This wall closes the back of a tabletop games box, ties its cross walls together and stops a drawer that may be slammed home with 100 N. Measured from the middle of its front face, two end walls 6 mm thick have their outer faces at x = ±152 mm and two partitions 14 mm thick are centred at x = ±26.3 mm, all entering it by 2 mm; the plates above and below are 30 mm apart, with housings 2 mm deep whose rear corners are rounded to 4 mm, and reach 12.8 mm behind the front face, of which 5 mm must stay as overhang. A disc magnet, 8 x 2 mm, sits at the centre facing the drawer and must not be struck, in heated rooms, for 1,000 boxes a year.

The wall has to locate four others, so I make it a mahogany strip, 304 x 34 x 6 mm, with the grain lengthwise. The 34 mm is the 30 mm room plus 2 mm into each plate.

Rebates 6.1 mm wide at the ends and dados 14.2 mm wide at ±26.3 mm are routed 2 mm deep. That leaves 0.1 mm a side for glue and 4 mm of wood behind.

The housings' 4 mm corner radius would foul a square tongue. All four corners are therefore cut back 6 mm along and 2 mm in height, and the shoulders left there cover the round corners.

The magnet's pocket is 8.2 mm across and 2.2 mm deep. The disc lies 0.2 mm under the surface, so the drawer lands on wood, and 3.8 mm remains behind it.

CAD program (OpenSCAD, mm):

```openscad
// Rear wall.

$fn = 96;

ROOM_H = 30;
CASE_L = 304;
WALL_T = 6;
PARTITION_T = 14;
HOUSING = 2;
GLUE_GAP = 0.1;  // a side
FRONT_W = 38;
DRAWER_PLAY = 0.3;
MAGNET_D = 8;  // neodymium disc 8 x 2, N35; unlike poles face each other
MAGNET_T = 2;
MAGNET_SUNK = 0.2;  // so that a pair never strikes
WALL_H = ROOM_H + 2 * HOUSING;
END_X = (CASE_L - WALL_T) / 2;
PARTITION_X = (FRONT_W + PARTITION_T) / 2 + DRAWER_PLAY;
POCKET_D = MAGNET_D + 2 * GLUE_GAP;
POCKET_DEPTH = MAGNET_T + MAGNET_SUNK;
eps = 0.01;

module housing(thickness) {
    width = thickness + 2 * GLUE_GAP;
    translate([-width / 2, -WALL_H / 2 - eps, -HOUSING])
        cube([width, WALL_H + 2 * eps, HOUSING + eps]);
}

module slot(length, d) {
    hull()
        for (side = [-1, 1])
            translate([side * (length - d) / 2, 0])
                circle(d = d);
}

difference() {
    translate([-CASE_L / 2, -WALL_H / 2, -WALL_T])
        cube([CASE_L, WALL_H, WALL_T]);

    // rebates for the end walls, dados for the partitions
    for (side = [-1, 1]) {
        translate([side * END_X, 0, 0])
            housing(WALL_T);
        translate([side * PARTITION_X, 0, 0])
            housing(PARTITION_T);
    }

    // shoulders that cover the housings' round corners
    for (x = [-1, 1], y = [-1, 1])
        translate([x * CASE_L / 2, y * WALL_H / 2, -WALL_T - eps])
            linear_extrude(WALL_T + 2 * eps)
                slot(2 * WALL_T, 2 * HOUSING);

    translate([0, 0, -POCKET_DEPTH])
        cylinder(d = POCKET_D, h = POCKET_DEPTH + eps);
}
```
